In a fan-cooled power supply, much of the air slips past the hottest heat sink through an open lane beside it. Design a piece that sends this air through the fins.

Datum: the sink's downstream end, at the tips of its fins. The sink is 64 mm long and 28.8 mm high. Its seven fins, 1.2 mm thick with rounded tips, run lengthwise and point into the lane. Air comes from the far end, where another finned sink starts at 66.5 mm.

In the lane a capacitor lies 5 to 30 mm from the tips, and its leads end 58.3 mm from the datum. The case wall is 40 mm from the tips. The cover's lining is 1.3 mm above the fins. The capacitor needs some air too.

The fan gives 380 Pa at most. Fins may reach 110 °C in a fault, and live parts stand all round. 100,000 a year.

At 380 Pa the air pushes with only 0.3 N on a barrier of 30 × 28.8 mm, so a film is stiff enough. I take 0.5 mm flame-retardant polycarbonate, which insulates and stands the fins' heat. It is cut on a steel-rule die and folded hot once.

The side, 61 mm long and as high as the sink, sticks to the fin tips and closes the channels, so air that has entered must run their whole length. The wing stands square to it and reaches 30 mm into the lane. It sits 2 mm upstream of the capacitor's leads. The 10 mm left at the case wall still feeds the capacitor.

The side stops 3 mm short of the sink's upstream end. With the 2.5 mm between the sinks, that leaves a 5.5 mm slot where the turned air enters.

The weak point is the adhesive: each rounded tip offers a flat only about 0.2 mm wide. Its grip on hot fins is to be tested.

CAD program (FreeCAD, mm):

```python
"""Air guide. Its side sticks to the sink's fin tips and closes their channels; its wing turns the air into them.

X runs upstream from the sink's downstream end, Y up from the sink's underside, Z toward the fins, whose tips are at Z = LINER_T.
"""

import math

import FreeCAD as App
import Part
from FreeCAD import Vector

LINER_T = 0.5  # sheet
LINER_R = 1  # inside bend radius
FIN_T = 1.2
FIN_PITCH = 4.6
FINS = 7
SINK_HIGH = (FINS - 1) * FIN_PITCH + FIN_T
GUIDE_LONG = 61
GUIDE_WING = 29.5

bend = GUIDE_LONG - LINER_T - LINER_R


def bend_point(radius, angle):
    """Point on the bend, with the angle from X toward Z."""
    a = math.radians(angle)
    return Vector(bend + radius * math.cos(a), 0, -LINER_R + radius * math.sin(a))


inside = [bend_point(LINER_R, a) for a in (90, 45, 0)]
outside = [bend_point(LINER_R + LINER_T, a) for a in (0, 45, 90)]

side_in = Vector(0, 0, 0)
side_out = Vector(0, 0, LINER_T)
wing_in = Vector(GUIDE_LONG - LINER_T, 0, -GUIDE_WING)
wing_out = Vector(GUIDE_LONG, 0, -GUIDE_WING)

profile = Part.Wire(
    [
        Part.LineSegment(side_in, inside[0]).toShape(),
        Part.Arc(*inside).toShape(),
        Part.LineSegment(inside[2], wing_in).toShape(),
        Part.LineSegment(wing_in, wing_out).toShape(),
        Part.LineSegment(wing_out, outside[0]).toShape(),
        Part.Arc(*outside).toShape(),
        Part.LineSegment(outside[2], side_out).toShape(),
        Part.LineSegment(side_out, side_in).toShape(),
    ]
)

result = Part.Face(profile).extrude(Vector(0, SINK_HIGH, 0))
Part.show(result)
```
